Two bearings sit in a round Ø40 housing and stand 0.1 to 0.6 mm proud of its top, depending on their width; this part must clamp their outer races whatever that height, and hold them against 100 N upward. The outer race measures 22 outside and 13.1 inside, while the inner race (12.5 outside) and an Ø11.5 screw collar turn within it, and a 10 mm spanner must reach the collar's flats just above. The housing offers three M3 threads on a 31 mm circle, moving parts come down to 7.8 mm above the bearings, and the yearly need is 600.

The difficulty is a bearing height that varies by half a millimetre. A cap that seats on the housing would need shims, so I use a flat ring that the screws dish slightly: 2 mm spring-hard 301 sheet, which springs back where soft sheet would take a set.

Laser cutting gives the whole shape, with no fold or machining. The outside is Ø40, like the housing. The Ø19.5 bore covers the outer race by 1.25 mm all round and leaves 3.5 mm to the turning inner race.

Three 3.4 mm holes on the 31 mm circle take the M3 screws. They lie outside the race, so tightening them bends the ring down onto it. With low button heads the stack is under 4 mm high, well within the 7.8 mm of room.

CAD program (FreeCAD, mm):

```python
"""Bearing cap."""

import math

import FreeCAD as App
import Part
from FreeCAD import Vector

M3 = (3, 0.5)
CLEAR = {M3: 3.4}
HOUSING_D = 40
HOUSING_SHOULDER = 19.5
BEARING_CAP_T, BEARING_CAP_CIRCLE = 2, 31


def circle(d, count, start=0):
    angles = [math.radians(start + i * 360 / count) for i in range(count)]
    return [Vector(d / 2 * math.cos(a), d / 2 * math.sin(a), 0) for a in angles]


BEARING_CAP_SCREWS = circle(BEARING_CAP_CIRCLE, 3, 30)

cap = Part.makeCylinder(HOUSING_D / 2, BEARING_CAP_T)
holes = [Part.makeCylinder(HOUSING_SHOULDER / 2, BEARING_CAP_T + 2, Vector(0, 0, -1))]
for p in BEARING_CAP_SCREWS:
    holes.append(Part.makeCylinder(CLEAR[M3] / 2, BEARING_CAP_T + 2, p - Vector(0, 0, 1)))

result = cap.cut(holes)
Part.show(result)
```
